Right-hand frame wall of a delivery robot, between battery and drive wheel. Datum: x aft of the body's middle, y right of the centre line, z above the floor, in mm.
- Stands on a base plate (top z 100) with slots at x -45 and 150.
- Welded to the front beam (rear face x -196, top z 128), the rear beam (x 245 to 265, z 108 to 128), a post on the rear beam (same x, y 81 to 101) and the battery tray (z 143 to 145, between the walls).
- Battery, 150 wide, centred, z 146 to 314, slides out astern.
- Tyre: y 157 to 203, centred at x 23; its top rises to z 182. The motor lead crosses at x 23 and rises with the wheel, to about 8 above the base plate.
- A lug on the wall's outside (y 81) holds a 20 mm shaft at x 204, z 110, loaded with 740 N.
- A wheel spring pushes up with 310 N at x 98, y 109, against a separate bracket, 48 long and 42 high, welded into the corner of wall and shelf.
- Carries a power board on six supports: x 25, 120, 195; y 104, 184.
- Cover screws M4: x -20, 105, 230; y 204; cover's underside z 197.
- Battery strap, M6: x 224, y 98.
- Battery door, inner face x 344: M4 at y 92, z 162 and 245.
- Indoors; 400 a year.

The wall has to stand beside the battery, roof the wheel and offer a face to the door. One 2 mm sheet of S235 does all three with two bends, laser-cut so that every hole comes from the same program and no special die is needed.

The upright lies at y 79 to 81, which leaves 4 mm beside the battery. Its top folds outward into a shelf at z 195 to 197, 13 mm above the highest tyre position and wide enough, to y 214, for the cover screws. The tail folds outward into a jamb at x 344.

Two tabs, 20 mm long, drop into the base plate's slots and locate the wall for welding. The hole round the shaft is 22 mm, so the shaft bears in the lug and never on a thin edge. A notch 48 mm wide and 18 mm high lets the motor lead through. Holes of 5.4 and 8.7 mm take clinch nuts, since 2 mm is too thin to tap for M4 or M6.

The part in FreeCAD (millimetres):

```python
"""Right wall."""

import FreeCAD as App
import Part
from FreeCAD import Vector

SIDES = (-1, 1)  # left, right
HALF_L, HALF_W = 352, 235
SILL_HIGH = (143, -331, 2)
BAND_HIGH = (201, -334.7, 3.6)
TRIM_T = 2
LINER_T = 2
WAIST_TOP = BAND_HIGH[0] - TRIM_T
SHELF_Z = WAIST_TOP - LINER_T
BAY_FRONT = -53
DOOR_X = 344
DOOR_HALF = 101
COVER_SCREWS = [(x, s * 204) for s in SIDES for x in (-20, 105, 230)]
WHEEL_X = 23
CASTOR_XS = (-248, 263)
CASTOR_H = 125
PIVOT_X, PIVOT_Z = 204, 110
THIN, THICK = 2, 3  # sheet gauges; each bends on a radius of its own thickness
BASE_Z = 100
BEAM_W = 104
BEAM_Z = CASTOR_H + THICK
WALL_Y, WALL_LOW = 81, 138
SHAFT_D = 20
LUG_L = 50
LUG_H = 36
KEEL_TO = PIVOT_X - LUG_L / 2
TAB_L = 20
TAB_H = 2.5
WALL_TABS = (-45, 150)
SHELF_FROM, SHELF_TO, SHELF_Y = -32, 243, 214
TUBE = 20
POST_XS = (-240, -18, 255)
LEAD_WAY_W = 48
LEAD_WAY_H = 18
BATTERY_Z = SILL_HIGH[0] + 3
RUNNER = (285, 25, 1)
TRAY_Z = BATTERY_Z - RUNNER[2] - THIN
JAMB_TOP = 255
DOOR_SCREWS = [(s * 92, z) for s in SIDES for z in (162, JAMB_TOP - 10)]
STRAP_X = 224
STRAP_SCREW_Y = 98
POWER_AT = (110, 144)
POWER_HOLES = [(x, v * 40) for x in (-85, 10, 85) for v in SIDES]


def prism(points, along):
    """A closed outline, extruded."""
    return Part.Face(Part.makePolygon(points + points[:1])).extrude(along)


def bent(points, t, along):
    """A sheet with one square bend: its outer face runs through the three points."""
    a, b, c = [Vector(*p) for p in points]
    u, v = (a - b).normalize(), (c - b).normalize()
    inner = b + (u + v) * t
    sheet = prism([a, b, c, c + u * t, inner, a + v * t], along)
    for corner, r in ((inner, t), (b, 2 * t)):
        middle = corner + along * 0.5
        sheet = sheet.makeFillet(r, [e for e in sheet.Edges if e.CenterOfMass.distanceToPoint(middle) < 0.01])
    return sheet


def side_wall():
    """The right wall, with its shelf over the wheel and the jamb of the battery door."""
    front, edge, step = CASTOR_XS[0] + BEAM_W / 2, BAY_FRONT + 3, SHELF_Z - 4 * THIN
    lug_low, beam_front, beam_rear, jamb = PIVOT_Z - LUG_H / 2, POST_XS[2] - TUBE / 2, POST_XS[2] + TUBE / 2, DOOR_X - 20
    face_y = WALL_Y - THIN

    sheet = bent([(-HALF_L, SHELF_Y, SHELF_Z), (-HALF_L, face_y, SHELF_Z), (-HALF_L, face_y, lug_low)],
                 THIN, Vector(2 * HALF_L, 0, 0))
    outline = [(front, BASE_Z), (KEEL_TO, BASE_Z), (KEEL_TO, lug_low), (KEEL_TO + LUG_L, lug_low),
               (beam_front, BEAM_Z - TUBE), (beam_front, BEAM_Z), (beam_rear, BEAM_Z),
               (beam_rear, step), (SHELF_TO, step), (SHELF_TO, SHELF_Z), (SHELF_FROM, SHELF_Z),
               (SHELF_FROM, step), (edge, step - 18), (edge - 12, WALL_LOW), (front + 50, WALL_LOW),
               (front, BEAM_Z - 2 * THICK)]
    wall = sheet.common(prism([Vector(x, 0, z) for x, z in outline], Vector(0, HALF_W, 0)))

    shaft = Part.makeCylinder(SHAFT_D / 2 + 1, HALF_W, Vector(PIVOT_X, 0, PIVOT_Z), Vector(0, 1, 0))
    lead_way = Part.makeBox(LEAD_WAY_W, HALF_W, 2 * LEAD_WAY_H,
                            Vector(WHEEL_X - LEAD_WAY_W / 2, 0, BASE_Z - LEAD_WAY_H))
    lead_way = lead_way.makeFillet(12, [e for e in lead_way.Edges if abs(e.Length - HALF_W) < 0.01])
    wall = wall.cut([shaft, lead_way])

    rear = [(beam_rear, BEAM_Z), (jamb, TRAY_Z), (jamb, JAMB_TOP), (beam_rear, step)]
    parts = [prism([Vector(x, face_y, z) for x, z in rear], Vector(0, THIN, 0))]
    parts.append(bent([(jamb, face_y, TRAY_Z), (DOOR_X, face_y, TRAY_Z), (DOOR_X, DOOR_HALF, TRAY_Z)],
                      THIN, Vector(0, 0, JAMB_TOP - TRAY_Z)))
    for x in WALL_TABS:
        parts.append(Part.makeBox(TAB_L, THIN, TAB_H, Vector(x - TAB_L / 2, face_y, BASE_Z - TAB_H)))
    wall = wall.multiFuse(parts).removeSplitter()

    down = Vector(0, 0, -1)
    holes = [Part.makeCylinder(5.4 / 2, THIN, Vector(x, y, SHELF_Z), down) for x, y in COVER_SCREWS if y > 0]
    holes += [Part.makeCylinder(5.4 / 2, THIN, Vector(DOOR_X, y, z), Vector(-1, 0, 0)) for y, z in DOOR_SCREWS[2:]]
    holes.append(Part.makeCylinder(8.7 / 2, THIN, Vector(STRAP_X, STRAP_SCREW_Y, SHELF_Z), down))
    return wall.cut(holes)


power_holes = [Part.makeCylinder(4.2 / 2, THIN, Vector(POWER_AT[0] + x, POWER_AT[1] + y, SHELF_Z), Vector(0, 0, -1))
               for x, y in POWER_HOLES]

result = side_wall().cut(power_holes)
Part.show(result)
```
